A fan's cord must work switch and shutter through one sliding part. Datum: fan axis, x right, y up; depth from the panel's face.

- Groove: x 151.5, 3.4 wide, depth 2.5–6.5. Stroke 28.5 down, stop at y −201.5; must stay latched at 23 and release on the next pull.
- Cord: 1.5 mm, depth 18, 30 N.
- Shutter pin: 4 mm, y −112.2, depth 116–123 while moving; takes up to 26 N.
- Bulkhead at depth 32, with a slot from y −94 to −147 to be covered when open. A panel ledge ends at depth 29.6.
- Wall at depth 32 below y −168.
- Latch: 1 mm sprung wire tip from the left, to x 149.7, y −133, depth 13.
- Switch: 4.8 mm roller at 162.5/−104, depth 17.7; press it left to right by 4.9 between 7 and 19 of travel.
- Return spring: 8 mm, x 163.5, depth 8.5, anchored above at y −122; pulls 4 N when shut, 8.5 N at the stop.
- Damp; 50,000 yearly.

Everything here slides, so I use acetal, moulded as a 3 mm plate with features on both faces.

An arm runs through the bulkhead and ends in a fork with a 4.2 mm slot. It falls 6 mm on the way, so drips run away from the room. The fork's jaws are the weakest section, 3.9 mm high. With the pin far out and 21.5 N left after the spring, they see 21.5 × 11.6 / 7.6 = 33 MPa, about half of acetal's yield.

A shield 11 mm wide and 75 mm long runs between ledge and bulkhead. It takes the arm's tilting moment and covers the slot from 9 mm of travel on. The foot is cut back to clear the wall by 3.2 mm.

On the left face, ribs 3 mm high form a heart cam: one pull leads the wire into its notch, the next leads it out. On the right are the switch's ramp and a lipped peg for the spring.

The model, in CadQuery:

```python
"""Switch slider, drawn lying flat: x is the depth, y is up, and z runs to the right from the plate's middle, which is the brief's x 151.5."""

from math import asin, degrees, radians, sin
import cadquery as cq

WALL = 2.5
THIN = 2
PLAY = 0.2
PANEL = 420
SKIRT = 32
REBATE = 10
DECK = REBATE + WALL  # where the bosses behind the face end
BACK = 138
SLATS = 4
SLAT_PITCH = 75
SLAT_T = 1.8
PIVOT_D = 4
TOP_PIVOT = 140
CRANK = 20
CRANK_ANGLE = 42
ARM_X = 151.5
LINK_TAIL = 40
PIVOT = BACK - PIVOT_D / 2 - PLAY
PIVOTS = [TOP_PIVOT - i * SLAT_PITCH for i in range(SLATS)]
SHUT = degrees(asin((PIVOT_D + SLAT_T) / 2 / SLAT_PITCH))  # each slat lies on the bead of the next
CRANK_Y = CRANK * sin(radians(CRANK_ANGLE - SHUT))
FORK_Y = PIVOTS[-1] + CRANK_Y - LINK_TAIL
HOLD, STROKE = 23, 28.5  # the slider's travel to where it latches, and to its stop
SLIDER_T = 3
SLIDER_Y = (-173, -101)
SLIDER_TAIL = -63
SHIELD_W = 11
SHIELD_END = -138
RELIEF = 3
FORK_ROOT, FORK_W, FORK_FALL, CORD_DEPTH = 18, 12, 6, 18
WIRE_D = 1
WIRE_Y = -200
WIRE_L = 67
HEART_H = 3
HEART = ((-2.5, -16), (7.5, 0), (7.5, 2.4), (6.7, 2.4), (6.6, 1.4), (3.3, -0.5), (2.5, -0.5), (2.5, 2.2), (1.7, 2.2), (-2.5, -5))
CROWN = ((0.9, 6.5), (4, 3), (4, 2), (4.8, 2), (4.8, 6.4), (5.8, 6.4), (9, 2.8), (10, 3.6), (6.6, 7.5), (0.9, 7.5))
RETURN = ((-5.4, -17), (-3, -23), (-1.8, -23), (-4.2, -17))
HEART_CORE = ((-1, -10.5), (3, -3.5), (3, -2), (1, -2), (-1, -5.4))  # cored from the other face
SPRING_D = 8
SPRING_X = 163.5
SPRING_DEPTH = 8.5
PEG_W = 3.5
WIRE_DEPTH = DECK + WIRE_D / 2
PEG_Y = SLIDER_Y[0] + PEG_W
CORD_D = 1.5
SWITCH_T = 10.3
SWITCH_AT = (179.5, -115)
ROLLER_AT = (-17, 11)
CAM_X, CAM_RAMP = 165, (7, 19)  # crest of the slider's cam, and the travel over which it rises
SWITCH_DEPTH, ROLLER_Y = DECK + SWITCH_T / 2, SWITCH_AT[1] + ROLLER_AT[1]


def fin(x, *points):
    """A drafted rib at x that stands on z = 0, with these (y, z) corners."""
    rib = cq.Workplane("YZ").polyline(points).close().extrude(WALL, both=True)
    draft = cq.Workplane("XY").rect(WALL, PANEL).extrude(SKIRT, taper=0.5)
    return rib.intersect(draft).translate((x, 0, 0))


(low, high), front, back, face = SLIDER_Y, WALL + PLAY, SKIRT - PLAY, SLIDER_T / 2
root, tip, jaw = FORK_Y + FORK_FALL, PIVOT - 7, (PIVOT_D + PLAY) / 2
crotch, latched = PIVOT - CRANK - PIVOT_D, (WIRE_DEPTH, WIRE_Y + WIRE_L + HOLD)

# Plate, and the arm that falls toward the outside and ends in a fork for the link bar's pin
outline = [
    (front, low), (back - RELIEF, low), (back - RELIEF, SHIELD_END - RELIEF), (back, SHIELD_END),
    (back, root - FORK_ROOT / 2), (crotch, FORK_Y - FORK_W / 2), (tip, FORK_Y - FORK_W / 2), (tip, FORK_Y - jaw - 1.5),
    (tip - 2.5, FORK_Y - jaw), (crotch, FORK_Y - jaw), (crotch, FORK_Y + jaw), (tip - 2.5, FORK_Y + jaw), (tip, FORK_Y + jaw + 1.5), (tip, FORK_Y + FORK_W / 2),
    (crotch, FORK_Y + FORK_W / 2), (back, root + FORK_ROOT / 2), (back, SLIDER_TAIL), (back - 4, SLIDER_TAIL), (SWITCH_DEPTH - 1.5, ROLLER_Y + STROKE + 3),
    (DECK + 1, high), (front, high),
]
slider = (
    cq.Workplane("XY")
    .polyline(outline).close()
    .moveTo(CORD_DEPTH, low + 5).circle(CORD_D * 0.75)
    .extrude(face, both=True)
)

# shield that covers the bulkhead's slot while the shutter is open
shield = (
    cq.Workplane("XY", origin=(back - THIN / 2, (SLIDER_TAIL + SHIELD_END) / 2, 0))
    .rect(THIN, SLIDER_TAIL - SHIELD_END)
    .extrude(SHIELD_W / 2, both=True, taper=0.5)
)
slider = slider.union(shield)

# Heart cam: the first pull leads the wire's tip into its notch, the next one out and down the other side
for rib in (HEART, CROWN, RETURN):
    slider = slider.union(cq.Workplane("XY", origin=(*latched, -face)).polyline(rib).close().extrude(-HEART_H))
slider = slider.cut(cq.Workplane("XY", origin=(*latched, face)).polyline(HEART_CORE).close().extrude(-HEART_H))

# Cam for the micro switch, and the spring's peg with its lip
crest, peg, end = CAM_X - ARM_X, SPRING_X - ARM_X, ROLLER_Y + STROKE + 3
foot, top = (ROLLER_Y + travel for travel in CAM_RAMP)
slider = slider.union(fin(SWITCH_DEPTH, (foot - 0.2, 0), (end, 0), (end - 0.2, crest), (top, crest), (foot, crest - 5.5)))
slider = slider.union(
    fin(SPRING_DEPTH, (low, 0), (PEG_Y + 5, 0), (PEG_Y, peg - SPRING_D / 2), (PEG_Y - 0.1, peg + 3), (low - 2, peg + 3), (low - 2, peg + 1), (low - 0.2, peg + 1))
)

result = slider
```
